Stacked sheets of this shape make the two toothed cores of a hybrid stepper rotor, each 11.5 mm long; 138,000 sheets are needed a year. The cores turn inside a 35.14 mm stator bore whose teeth stand at 7.2°, and the air gap is to be 0.07 mm. They are pressed on a 13.04 mm shaft seat with a single keyway, 3 mm wide and 1.2 mm deep below a 13 mm circle, that runs straight through both. A ring magnet, 33 x 15.2 mm, is bonded between their inner ends and needs flat faces. The two cores must stand half a tooth pitch apart, and together they pass on 0.83 N m.

One progressive die in 0.5 mm electrical steel makes the sheet for both cores. The trick lies in the key. Its tongue, 3 mm wide and 1 mm high, stands a quarter of a pitch, 1.8°, from the nearest tooth gap. Turning one core over puts that gap 1.8° to the other side, so the cores differ by half a pitch on the same straight keyway.

There are 50 teeth to match the stator's 7.2°. The gaps are 1.35 mm wide and, once the outside is ground, 0.9 mm deep with round ends, which leaves teeth about 0.85 mm wide at the rim.

Four half-sheared pegs, 2 mm across and 0.25 mm high, press into the pits of the next sheet, so a core leaves the die as one stack. With pegs in every sheet, though, nothing would part one core from the next. So the die pierces them right through, as 1.99 mm holes, in every 23rd sheet, the outermost of its core. The program builds both sheets, and ends in the one with pegs. The pegs point away from the magnet, so nothing stands out on its side.

The 13 mm bore gives a 0.04 mm press. The 35 mm outside is ground on the finished shaft, because punched sheets alone wouldn't run true enough for the gap. Sheets punched at that size would leave nothing to grind, so the die punches the outside at 35.2 mm, 0.1 mm more on each side.

The part in build123d (millimetres):

```python
"""Rotor lamination, as punched. Its key lies on +x. Four half-sheared pegs stand on top, and press into the pits of the next sheet."""

import math
from build123d import *

SHEET = 0.5
ROTOR_D = 35  # as ground on the finished shaft
GRIND = 0.1  # stock for it, on each side
ROTOR_TEETH = 50
TOOTH_STEP = 360 / ROTOR_TEETH
TOOTH_GAP = 1.35
TOOTH_H = 0.9  # from the ground outside
CORE_BORE = 13
KEY_W = 3  # a tongue in each sheet, tight in the shaft's keyway
KEY_H = 1
KEY_R = 0.25
TOOTH_OFFSET = TOOTH_STEP / 4  # key to the first gap: the rear core is turned over, and so stands half a tooth from the front one
INTERLOCKS = 4
INTERLOCK_PCD = 23
INTERLOCK_D = 2
INTERLOCK_H = 0.25
INTERLOCK_TIGHT = 0.01
UP = (Align.CENTER, Align.CENTER, Align.MIN)


def turned(point, degrees):
    c, s = math.cos(math.radians(degrees)), math.sin(math.radians(degrees))
    return (point[0] * c - point[1] * s, point[0] * s + point[1] * c)


def pattern(point, count, start=0):
    return [turned(point, start + 360 * k / count) for k in range(count)]


INTERLOCK_AT = pattern((INTERLOCK_PCD / 2, 0), INTERLOCKS, 180 / INTERLOCKS)

with BuildPart() as outermost:  # every 23rd sheet: holes in place of its pegs part one core from the next
    with BuildSketch():
        Circle(ROTOR_D / 2 + GRIND)
        Circle(CORE_BORE / 2, mode=Mode.SUBTRACT)
        with Locations((CORE_BORE / 2, 0)):
            RectangleRounded(2 * KEY_H, KEY_W, KEY_R)
        with PolarLocations(ROTOR_D / 2, ROTOR_TEETH, TOOTH_OFFSET):
            SlotOverall(2 * TOOTH_H, TOOTH_GAP, mode=Mode.SUBTRACT)
    extrude(amount=SHEET)
    with Locations(*INTERLOCK_AT):
        Hole((INTERLOCK_D - INTERLOCK_TIGHT) / 2)

with BuildPart() as sheet:  # all others: a peg and its pit fill each hole
    add(outermost.part)
    with Locations(*INTERLOCK_AT):
        Cylinder(INTERLOCK_D / 2, SHEET + INTERLOCK_H, align=UP)
        Cylinder((INTERLOCK_D - INTERLOCK_TIGHT) / 2, INTERLOCK_H, align=UP, mode=Mode.SUBTRACT)

result = sheet.part
```
